When a fuse blows in our breaker, a yoke swings and pulls a flat link that trips all three poles. The link hangs on the yoke by one pin, which is yours.

Start from the yoke leg's inner face. The leg is steel, 3 thick. Then comes a gap of 9, filled by a loose sleeve 8.8 long with a 6.2 bore, then the laminate link, 3 thick. Leg and link both have 6 mm holes, and the link's outer face is 15 from the datum. The joint turns a few degrees and must stay free after years without use.

If all three fuses blow together, the link pulls with about 200 N. A tray floor lies 13 above the pin's axis. The pin is fitted from outside, and the link has to come off in service. One per breaker, 400 a year.

The link sits 12 out from the yoke leg, centre to centre, so the pin works as a short cantilever: 200 N x 12 = 2.4 N m. On a 5.94 shank that is about 117 MPa, comfortable for free-cutting steel, which suits a small turned part with a groove.

A 9 mm head, 1.5 thick, holds the link from outside. The groove for an E-clip lies behind the yoke leg, 15.2 from the head. Leg, sleeve and link add up to 14.8, so 0.4 of float remains and the joint can't bind. The clip is 11 across and clears the tray floor by 7.5. It pulls off with a screwdriver when the link has to come away.

The pin is turned in one piece and zinc plated, so it doesn't rust fast while it waits.

The model, in build123d:

```python
"""Yoke pin. Its origin is on the axis, under the head; the shank runs to -z, and the yoke leg's inner face lies at about z = -15."""

from build123d import *

SHEET = 3
PLAY = 0.06
TRAY_W = 244
YOKE_Y = TRAY_W / 2 + 0.5
FUSE_LINK_Y = -136
CLIP, PIN_END = {5: (4, 9, 0.7), 6: (5, 11, 0.7), 8: (6, 12, 0.7)}, 1.5
YOKE_GRIP = -FUSE_LINK_Y + SHEET / 2 - YOKE_Y + 0.2


def outline(*points):
    """A polygon; a third number rounds that corner."""
    with BuildSketch() as sketch:
        corners = [p[:2] for p in points]
        clockwise = sum(a[0] * b[1] - a[1] * b[0] for a, b in zip(corners, corners[1:] + corners[:1])) < 0
        Polygon(*(corners[::-1] if clockwise else corners), align=None)
        for u, v, radius in (p for p in points if len(p) == 3):
            fillet(sketch.vertices().sort_by_distance((u, v, 0))[0], radius)
    return sketch.sketch


X, Y, Z = Vector(1, 0, 0), Vector(0, 1, 0), Vector(0, 0, 1)
WAYS = {"x": X, "y": Y, "z": Z}


def turned(*steps, bore=0, axis="z", edge=0, mode=Mode.ADD):
    """Revolves steps (diameter, from, to), given in rising order; edge chamfers both ends."""
    rim = [p for d, a, b in steps for p in ((d / 2, a), (d / 2, b))]
    if edge:
        (r0, a), (r1, b) = rim[0], rim[-1]
        rim = [(r0 - edge, a), (r0, a + edge), *rim[1:-1], (r1, b - edge), (r1 - edge, b)]
    section = outline((bore / 2, steps[0][1]), *rim, (bore / 2, steps[-1][2]))
    radial = Y if axis == "x" else X
    revolve(Plane((0, 0, 0), radial, radial.cross(WAYS[axis])) * section, Axis((0, 0, 0), WAYS[axis]), mode=mode)


d = 6
grip = YOKE_GRIP

groove, _, thick = CLIP[d]
neck = -grip - thick - 0.05
with BuildPart() as part:
    turned((d - PLAY, neck - PIN_END, neck), (groove, neck, -grip), (d - PLAY, -grip, 0), (d + 3, 0, 1.5), edge=0.4)

result = part.part
```
